The 10 litre chemical tank of a spraying drone is a polyethylene moulding with a 2.5 mm wall, too inexact for a thread, and needs a neck that takes a filling hose of 50 mm outside diameter with room for air to escape. It stands over a 70 mm hole in a level platform that is flat for 46 mm to either side of the hole's axis; its screw cap has an 80 × 3 mm thread, a skirt that reaches 18 mm below the cap's sealing face, and a flat rubber gasket, 67 to 81 mm across, that is squeezed from 2 to 1.7 mm. The cap is tightened by a gloved hand, the joint to the tank must never leak, and 150 are needed a year.

For a joint that never leaks I spin weld the neck to the tank, so it has to be the same plastic, HDPE. It is turned, which makes a true thread without a mould.

A 70 mm spigot, 2.5 mm long, centres it in the hole, and an 86 mm flange gives the weld its face inside the flat. The bore is 66 mm, 8 mm clear of the hose all round.

The sealing edge stands 23 mm over the platform. With the gasket at 1.7 mm, the cap's skirt ends 6.7 mm above the tank and 4.7 mm above the neck's 2 mm flange, so it can't bottom before the gasket seals. A relief 4.5 mm long under the thread lets the tool run out.

On the rim is a bead 0.8 mm wide and 0.6 mm high. It presses on about 180 mm², where the whole flat rim would press on some 1,200, so a hand can squeeze the gasket.

CAD program (build123d, mm):

```python
"""Filler neck."""

from build123d import *

TANK_WALL = 2.5
FILLER_D = 80
FILLER_PITCH = 3
FILLER_BORE = 66
SHOULDER_Z, FILLER_TOP = 194, 217  # the platform that the neck stands on, and the neck's rim
NECK_WALL, NECK_FLANGE = 2, 2
BEAD_W, BEAD_H = 0.8, 0.6  # a narrow bead on the rim lets a hand squeeze the gasket
Z = Vector(0, 0, 1)


def outline(corners, plane=Plane.XY, radius=0):
    """A sketch through the corners, which are rounded to the radius, or each to its own third number."""
    with BuildSketch(plane) as sketch:
        with BuildLine():
            Polyline([c[:2] for c in corners], close=True)
        make_face()
        for x, y, r in [(*c, radius)[:3] for c in corners]:
            if r:
                fillet(sketch.vertices().sort_by_distance((x, y))[0], r)
    return sketch.sketch


def turned(profile, way=Z, start=(0, 0, 0), mode=Mode.ADD):
    """Revolves the half section [(radius, distance along way), ...] about the line through start."""
    across = Plane(start, z_dir=way).x_dir
    revolve(outline(profile, Plane(start, x_dir=across, z_dir=across.cross(way))), Axis(start, way), mode=mode)


def about(width, middle=0):
    return middle - width / 2, middle + width / 2


d = FILLER_D
pitch = FILLER_PITCH
inside = FILLER_BORE
height = FILLER_TOP - SHOULDER_Z

r, core, spigot, relief = d / 2, d / 2 - 0.7 * pitch, inside / 2 + NECK_WALL, NECK_FLANGE + 1.5 * pitch
rim, (inner, outer) = height - BEAD_H, about(BEAD_W, (inside + d - pitch) / 4)
with BuildPart() as part:
    turned([(inside / 2, -TANK_WALL), (spigot, -TANK_WALL), (spigot, 0), (r + 3, 0), (r + 3, NECK_FLANGE), (core, NECK_FLANGE), (core, relief), (r, relief),
            (r, rim - pitch / 2), (r - pitch / 2, rim), (outer + BEAD_H, rim), (outer, height), (inner, height), (inner - BEAD_H, rim), (inside / 2, rim)])

result = part.part
```
